- Holds the spindle on which a delivery robot's cargo door turns. The door swings 88° and back, indoors.
- Datum: the spindle's axis and the top face of the aluminium plate below.
- Plate: 4.76 thick, hole 34.1 on the axis, three M4 threads on radius 25 at 60, 180 and 300°.
- Spindle: 12 mm journal; shoulder at 26 up, clip at 0. It runs in two 6001 bearings (12 × 28 × 8) with a 10 mm spacer between their inner rings. The door's overhanging weight turns with it.
- Load: 257 N sideways from the gear teeth, 45 up.
- Light barriers start at radius 35.5. The spindle's flange, 46 across, turns from 36 up.
- The gear's centre distance depends on this part's place.
- 2,000 a year.

The two seats must share one axis, and everything here is round. So it is turned from 6061 bar, and only the screw holes are drilled.

The load acts above both bearings, whose middles lie 18 apart. The upper one takes 257 × 41 / 18 = 585 N, well within a 6001. The body is 38 across, which leaves 5 of wall round each seat.

The door's weight turns with the spindle, so the outer rings see a turning load and would creep in a loose seat. The seats are 27.985 for a tight fit. Between them the bore narrows to 24 for a length of 10, which gives each outer ring a shoulder and matches the spacer.

A 34 mm pilot, 3 long, enters the plate's hole with 0.1 of play and fixes the gear's centre. The 62 flange, 6 thick, has room for the M4 heads beside the barrel and stays inside the light barriers.

The model, in CadQuery:

```python
"""Bearing housing."""

import math
import cadquery as cq

CLEAR = {3: 3.4, 4: 4.5, 5: 5.5, 6: 6.6, 8: 9, 10: 10.5}  # ISO 273 clearance holes
BEARING = (12, 28, 8)  # 6001
HOUSING_SEAT = BEARING[1] - 0.015  # N7
HOUSING_D, HOUSING_H, HOUSING_FLANGE, HOUSING_PILOT, HOUSING_WAIST, HOUSING_SCREW_R, HOUSING_SCREW_ANGLES = 38, 26, (62, 6), (34, 3), 24, 25, (60, 180, 300)


def polar(r, degrees):
    return r * math.cos(math.radians(degrees)), r * math.sin(math.radians(degrees))


housing = (
    cq.Workplane("XY").circle(HOUSING_D / 2).extrude(HOUSING_H)
    .union(cq.Workplane("XY").circle(HOUSING_FLANGE[0] / 2).extrude(HOUSING_FLANGE[1]))
    .union(cq.Workplane("XY").circle(HOUSING_PILOT[0] / 2).extrude(-HOUSING_PILOT[1]))
)

# seats for 6001
housing = (
    housing
    .faces("<Z").workplane(origin=(0, 0, 0)).cboreHole(HOUSING_WAIST, HOUSING_SEAT, HOUSING_PILOT[1] + BEARING[2])
    .faces(">Z").workplane(origin=(0, 0, 0)).hole(HOUSING_SEAT, BEARING[2])
)

housing = housing.faces("<Z or >Z").edges().chamfer(0.5)

result = (
    housing.faces(">Z").workplane(origin=(0, 0, 0))
    .pushPoints([polar(HOUSING_SCREW_R, a) for a in HOUSING_SCREW_ANGLES])
    .hole(CLEAR[4])
)
```
